The arm of a bomb disposal robot is built on thin carbon tubes, 44 mm outside with a 1.5 mm wall. Carbon like this cracks when it is struck at one point. Each tube needs a buffer on the side that meets door frames, van floors and the robot itself.

- It must keep a flat obstacle at least 10 mm off the tube's surface.
- Worst knock: 500 N, straight toward the tube.
- The tube may not be drilled or squeezed.
- Where the arm slides along an edge, the buffer must not catch.
- Outdoors, in rain and sun.
- 40 a year.

Since the tube may be neither drilled nor clamped, the buffer is bonded on. Its underside is a saddle of the tube's own 22 mm radius, 24 mm wide and 56 mm long. That gives about 1,400 mm² of contact, so a 500 N knock reaches the carbon as roughly 0.35 MPa instead of as a point.

The top stands 13 mm above the tube over the middle 25 to 28 mm. From there it slopes down to a rim 0.5 mm thick at both ends, so an edge that slides along the arm rides up. The slopes are cones about the tube's axis, which keeps the rim equally thin across the whole width. Flat slopes that ended 1 mm above the tube in the middle would leave a step of nearly 4 mm at the corners, where the tube curves away, and an edge could catch there. A rim thinner than 0.5 mm would print ragged. When the buffer is bonded on, the adhesive that squeezes out is wiped into a small ramp against the rim. The top's long edges are chamfered by 2 mm.

PA12 is tough and gives a little under a blow. Printed from powder, the saddle and slopes need no tool, which decides it at 40 a year.

The part in build123d (millimetres):

```python
"""Tube rest."""

from functools import cache
from build123d import *

TUBE_D = 44
CENTRE = [(0, 0)]


def heading(way):
    """The unit vector of a way such as "-Y"."""
    return Vector(*[float(way[0] + "1") * (way[1] == axis) for axis in "XYZ"]) if isinstance(way, str) else Vector(way).normalized()


def level(axis, at):
    """The sketch plane square to an axis; its coordinates are the other two, in their order."""
    return {"X": Plane.YZ.offset(at), "Y": Plane.XZ.offset(-at), "Z": Plane.XY.offset(at)}[axis]


def outline(*corners, r=0):
    """A polygon; a corner's third number is its own radius."""
    with BuildSketch() as sketch:
        Polygon(*[c[:2] for c in corners], align=None)
        for c in corners:
            if radius := c[2] if len(c) > 2 else r:
                fillet(sketch.vertices().sort_by_distance((*c[:2], 0))[0], radius)
    return sketch.sketch


def disc(d, points=CENTRE):
    with BuildSketch() as sketch:
        with Locations(*points):
            Circle(d / 2)
    return sketch.sketch


def pad(sketch, axis, start, end, mode=Mode.ADD, on=Location()):
    """Extrudes a sketch along an axis, from one coordinate to another."""
    along = (on * Pos(heading("+" + axis))).position - on.position
    extrude(on * (level(axis, min(start, end)) * sketch), abs(end - start), dir=along, mode=mode)


def pocket(sketch, axis, start, end, on=Location()):
    pad(sketch, axis, start, end, Mode.SUBTRACT, on)


def edges_at(part, axis, at):
    return part.edges().filter_by_position({"X": Axis.X, "Y": Axis.Y, "Z": Axis.Z}[axis], at - 0.01, at + 0.01).filter_by(
        lambda e: tuple(e.bounding_box().size)["XYZ".index(axis)] < 0.01
    )


@cache
def make_tube_rest():
    """A buffer that is bonded to a tube, on its +Y side."""
    with BuildPart() as rest:
        pad(outline((16, -28), (35, -28), (35, 28), (16, 28)), "X", -12, 12)
        pocket(disc(TUBE_D), "Z", -28, 28)
        chamfer(edges_at(rest, "Y", 35).filter_by(Axis.Z), 2)
        rim = TUBE_D / 2 + 0.5  # both ends are coned down to a thin rim, so that no edge catches
        revolve(Plane.XZ * outline((0, -28), (rim, -28), (rim + 25, 0), (rim, 28), (0, 28)), Axis.Z, mode=Mode.INTERSECT)
    return rest.part


result = make_tube_rest()
```
